Design the middle section of a turnstile's lid, the 900 mm between the two sloping end pieces that are welded to it. Heights are from the floor and distances from the cabinet's middle plane, lane side positive. The cabinet is 280 mm wide, the lid rests on the beam's rims at 927 mm and its top is at 990 mm. It swings on two hinges whose line is 148 mm behind the middle plane at 927 mm; their 6.4 mm rivets sit in pairs 36 mm apart, centred 300 mm either side of mid-length, at 945 mm. At mid-length go a flush round indicator of 66 mm in the top and a cam lock in the lane side at 960 mm, with a 19 mm barrel and flats 16 mm apart. A fixed hook inside, for the lock, has its outermost corner at 121.8 mm and 977.8 mm. The public leans on the lid. 400 a year.

Top, sides and bottom rims come from one blank of 1.21 mm 304, laser-cut and folded four times, then brushed with the end pieces once they're welded on. The inward rims stiffen the long edges and give a flat seat on the beam. They're folded first, and a straight punch can then fold the sides: with a side at 90 degrees, the wider rim's edge is still 34 mm from the punch's middle line.

The back rim is 14 mm wide, the front one 12 mm, and the hook decides that. Its corner lies 274.5 mm from the hinge line. A 12 mm rim swings past at 276 mm, 1.5 mm clear; a 14 mm rim would pass at 274 mm and strike it.

The indicator's hole is 66.4 mm, 0.2 mm clear all round. The lock's hole has flats 16.2 mm apart, so the barrel can't turn with the key. The rivet holes are 6.6 mm.

The model, in FreeCAD:

```python
"""Lid."""

import FreeCAD as App
import Part
from FreeCAD import Vector

WIDTH = 280
HEIGHT = 990
HALF = WIDTH / 2
SHEET = 1.21
BEND_R = 1.6
SPAN = 450  # half the lid's length
SEAM_Z = 927
RIM = 14
LID_LOCK_Z = 960
LOCK_D = 19
LOCK_FLAT = 16
LENS_D = 66
HINGE_Y = 300
HINGE_PITCH = 36
HINGE_HOLE = 6.6

X = Vector(1, 0, 0)


def rounded_box(inset, radius):
    box = Part.makeBox(
        WIDTH - 2 * inset,
        2 * SPAN,
        HEIGHT - SEAM_Z - 2 * inset,
        Vector(-HALF + inset, -SPAN, SEAM_Z + inset),
    )
    along_y = [e for e in box.Edges if abs(e.tangentAt(e.FirstParameter).y) > 0.99]
    return box.makeFillet(radius, along_y)


def lock_hole():
    bore = Part.makeCylinder(LOCK_D / 2 + 0.1, SHEET, Vector(HALF - SHEET, 0, LID_LOCK_Z), X)
    flats = Part.makeBox(
        SHEET,
        2 * LOCK_D,
        LOCK_FLAT + 0.2,
        Vector(HALF - SHEET, -LOCK_D, LID_LOCK_Z - (LOCK_FLAT + 0.2) / 2),
    )
    return bore.common(flats)


outside = rounded_box(0, BEND_R + SHEET)
inside = rounded_box(SHEET, BEND_R)
# the opening between the two rims, the right one 2 narrower
opening = Part.makeBox(
    WIDTH - 2 * RIM + 2, 2 * SPAN, 4 * SHEET, Vector(-HALF + RIM, -SPAN, SEAM_Z - 2 * SHEET)
)
lens = Part.makeCylinder(LENS_D / 2 + 0.2, SHEET, Vector(0, 0, HEIGHT - SHEET))
lock = lock_hole()
hinges = [
    Part.makeCylinder(
        HINGE_HOLE / 2, SHEET, Vector(-HALF, s * HINGE_Y + y, SEAM_Z + HINGE_PITCH / 2), X
    )
    for s in (-1, 1)
    for y in (-HINGE_PITCH / 2, HINGE_PITCH / 2)
]

result = outside.cut(inside).cut(opening).cut(lens).cut(lock)
for hinge in hinges:
    result = result.cut(hinge)
result = result.removeSplitter()
Part.show(result)
```
